- A steel arch over a driverless truck carries a sensor mast on its crown. The arch is a bent strip, 8 × 102 mm, and alone it sways too much. This piece stiffens crown and corners from inside.
- Datum: centre of the strip's outer top face; x across, y rearward, z up.
- The strip is 850 mm over its legs, with inner corner radii of 70.
- Side sheets, 3 mm thick and flush with the strip's edges, leave 96 mm between them.
- Two M8 bolts from the mast, at x ±100, y −22, pass through spacers 19 mm long under the strip.
- A 6 mm cable runs along the crown, inside, and must be threaded in.
- A backrest starts 159 mm below the top.
- Indoors. 150 a year.

The cheapest stiffness is depth, so the liner closes the strip and its side sheets into a box. The spacers set it 19 mm from the strip, which makes the box 30 mm deep. Against bending, 8 × 102 mm alone has 4350 mm⁴; the box has about 146,000, over 30 times as much.

Since the gain comes from depth, 3 mm S235 is enough. It is one laser-cut strip, 96 mm wide, with two bends of 48 mm inside radius that follow the arch's corners. Its legs end 145 mm below the top, past the corners and above the backrest.

Two 9 mm holes pass the mast's bolts. Slots of 56 × 24 mm near each corner let a hand tool guide the cable round. Four 10 mm holes lie in a row near the middle.

The model, in FreeCAD:

```python
"""Arch liner, drawn in the truck's frame: y runs rearward from its nose, z up from the floor. The brief's datum lies at (0, 307, 1327)."""

import FreeCAD as App
import Part
from FreeCAD import Vector

WIDTH = 850
CLEAR = {3: 3.4, 4: 4.5, 5: 5.5, 6: 6.6, 8: 9, 10: 11, 12: 13.5, 16: 17.5}
ARCH_HALF, ARCH_T, ARCH_Y, ARCH_TOP, ARCH_R = WIDTH / 2, 8, (256, 358), 1327, 70
ARCH_BOX, ARCH_BOX_END, ARCH_SHEET = 30, 1182, 3
SADDLE_BOLTS = [(100, 285), (-100, 285)]
SIDES = (1, -1)

ARCH_DEPTH = ARCH_Y[1] - ARCH_Y[0]
LINER_X, LINER_Z, LINER_R = ARCH_HALF - ARCH_BOX, ARCH_TOP - ARCH_BOX, ARCH_R + ARCH_T - ARCH_BOX
CUT_Z, CUT_HEIGHT = LINER_Z - 10, ARCH_SHEET + 20


def arch(half, top, radius):
    """A solid block with its two upper corners rounded."""
    block = Part.makeBox(2 * half, ARCH_DEPTH - 2 * ARCH_SHEET, top - ARCH_BOX_END,
                         Vector(-half, ARCH_Y[0] + ARCH_SHEET, ARCH_BOX_END))
    corners = [e for e in block.Edges
               if abs(abs(e.CenterOfMass.x) - half) < 1e-4 and abs(e.CenterOfMass.z - top) < 1e-4]
    return block.makeFillet(radius, corners)


def holes(diameter, centres):
    """Cutters for holes through the top of the liner."""
    return [Part.makeCylinder(diameter / 2, CUT_HEIGHT, Vector(x, y, CUT_Z)) for x, y in centres]


def slot(centre, length, width):
    """Cutter for a round-ended slot along x."""
    x, y = centre
    r = width / 2
    a = length / 2 - r
    p1, p2 = Vector(x - a, y - r, CUT_Z), Vector(x + a, y - r, CUT_Z)
    p3, p4 = Vector(x + a, y + r, CUT_Z), Vector(x - a, y + r, CUT_Z)
    wire = Part.Wire([
        Part.LineSegment(p1, p2).toShape(),
        Part.Arc(p2, Vector(x + a + r, y, CUT_Z), p3).toShape(),
        Part.LineSegment(p3, p4).toShape(),
        Part.Arc(p4, Vector(x - a - r, y, CUT_Z), p1).toShape(),
    ])
    return Part.Face(wire).extrude(Vector(0, 0, CUT_HEIGHT))


liner = arch(LINER_X + ARCH_SHEET, LINER_Z + ARCH_SHEET, LINER_R + ARCH_SHEET).cut(arch(LINER_X, LINER_Z, LINER_R))

cutters = holes(CLEAR[8], SADDLE_BOLTS)
for s in SIDES:
    cutters.append(slot((s * 295, sum(ARCH_Y) / 2 - 12), 56, 24))
cutters += holes(10, [(x, 310) for x in (-60, -20, 20, 60)])

result = liner.cut(cutters)
Part.show(result)
```
